Please design the base of a lifting arm's turning head. Measure from the slewing axis, with x towards the arm.

Underneath is a flange of 242 mm diameter with six M12 threads, 25 deep, at a radius of 105, the first at 30° from x. A weld bead of up to 110 mm diameter lies flush in its middle, and an air fitting stands up there. A 140 mm square post with an 8 mm wall stands centred on top. Behind it, two upright lugs, 12 thick and 44 apart, run from x = -238 to the post and are joined to both. They take the balance cylinder's pull, up to 19.4 kN upwards at x = -208.

A brake carrier's tongue, 70 wide, lies on the flange from x = 90 outwards and must stay free. Dry indoor use; 60 a year.

The cylinder tries to bend the rear of this plate upwards about the post. At the post's face that is 19.4 kN × 138 mm = 2.7 kN m. A tail 140 wide and 20 thick has a section modulus of 9,330 mm³, so it would see 286 MPa even if the lugs gave no help. S355 takes that; a 16 mm plate would be at about 447. The tail ends at x = -245, which leaves 7 mm behind the lugs for their weld.

The front is a disc of 242 to match the flange, with six 13.5 mm clearance holes. A 114 mm opening clears the weld bead and the air fitting, yet stays inside the post's 124 mm bore, so the post stands on solid plate. A notch 74 wide from x = 88 leaves the tongue 2 mm all round. The whole outline is one laser cut, and the holes are drilled.

The model, in FreeCAD:

```python
"""Head plate."""

import math
import FreeCAD as App
import Part
from FreeCAD import Vector

SPINDLE_FLANGE_D = 242
SPIGOT_D = 110
HEAD_PLATE_T, HEAD_TAIL, HEAD_BOLT_R = 20, 245, 105
HEAD_BOLTS = [30 + 60 * k for k in range(6)]
HEAD_POST = 140
TONGUE_END = -70
CALIPER = dict(wide=70)
SLEW_PAD_R = 160
CLEARANCE = {4: 4.5, 5: 5.5, 6: 6.6, 8: 9, 10: 11, 12: 13.5, 16: 17.5}


def sin(degrees):
    return math.sin(math.radians(degrees))


def cos(degrees):
    return math.cos(math.radians(degrees))


def round_about(radius, angles, z=0):
    """Places on a circle about z."""
    return [Vector(radius * cos(a), radius * sin(a), z) for a in angles]


def rounded_block(x, length, width, radius):
    """A block as thick as the plate, centred on (x, 0), with rounded upright edges."""
    block = Part.makeBox(length, width, HEAD_PLATE_T, Vector(x - length / 2, -width / 2, 0))
    upright = [e for e in block.Edges if e.BoundBox.ZLength > HEAD_PLATE_T / 2]
    return block.makeFillet(radius, upright)


plate = Part.makeCylinder(SPINDLE_FLANGE_D / 2, HEAD_PLATE_T)
plate = plate.fuse(rounded_block(-HEAD_TAIL / 2, HEAD_TAIL, HEAD_POST, 10))
# room for the tongue of the caliper's carrier
plate = plate.cut(rounded_block(SLEW_PAD_R, 4 - 2 * TONGUE_END, CALIPER["wide"] + 4, 1))
plate = plate.cut(Part.makeCylinder(SPIGOT_D / 2 + 2, HEAD_PLATE_T))  # clears the spindle's weld
for place in round_about(HEAD_BOLT_R, HEAD_BOLTS):
    plate = plate.cut(Part.makeCylinder(CLEARANCE[12] / 2, HEAD_PLATE_T, place))

result = plate.removeSplitter()
Part.show(result)
```
